When a cutting head's vertical slide overruns, something fixed must catch it at both ends of its 110 mm travel. The part mounts in a 12 mm aluminium plate with an M10 × 1 thread; the slide passes 28 mm in front of that plate and has a groove in its back 12 mm wide, 7 mm deep and 120 mm long. The drive can push with 1300 N in either direction, spray may reach the part, and 60 are needed a year.

For 110 mm of travel in a 120 mm groove, the nose must be 10 mm in diameter. It reaches 33 mm from the plate: 5 mm into the groove and 2 mm short of its floor.

The part is turned from 22 mm hexagon bar in C45. Bare, it would rust in the spray, so it is blackened and oiled; this only slows the rust, and the oil must be renewed at service. The hexagon stays for the spanner and ends at 26 mm, 2 mm clear of the slide. Bending in the nose is then only 1300 × 4.25 / 98 = 56 MPa.

The fixing is the critical place. At about 30 mm lever, the 8.6 mm relieved neck alone would see some 630 MPa. The hexagon's broad shoulder must therefore stay pressed on the plate, which takes about 12 kN of preload. The stud is as long as the plate is thick, and its last 2 mm are relieved so that the shoulder seats fully. Thread locker keeps it tight; it holds poorly on oil, so the stud and its hole are degreased first.

CAD program (OpenSCAD, mm):

```openscad
// Stop post. Screwed into the back plate; its nose stands in the slot of the slide.

$fn = 96;

BACK_T = 12;
PIN_D = 10;
PIN_AF = 22;
eps = 0.01;

module hexagon(flats, z0, z1) {
    translate([0, 0, z0])
        cylinder(h = z1 - z0, d = flats / cos(30), $fn = 6);
}

// Radii and heights
STOP_POST = [
    [4.2, -BACK_T],
    [5, 0.8 - BACK_T],
    [5, -2],
    [4.3, -2],
    [4.3, 0],
    [13, 0],
    [13, 26],
    [PIN_D / 2, 26],
    [PIN_D / 2, 32.5],
    [PIN_D / 2 - 0.5, 33]
];
TOP = STOP_POST[len(STOP_POST) - 1][1];

intersection() {
    rotate_extrude()
        polygon(concat([[0, -BACK_T]], STOP_POST, [[0, TOP]]));
    hexagon(PIN_AF, -BACK_T - eps, TOP + eps);
}
```
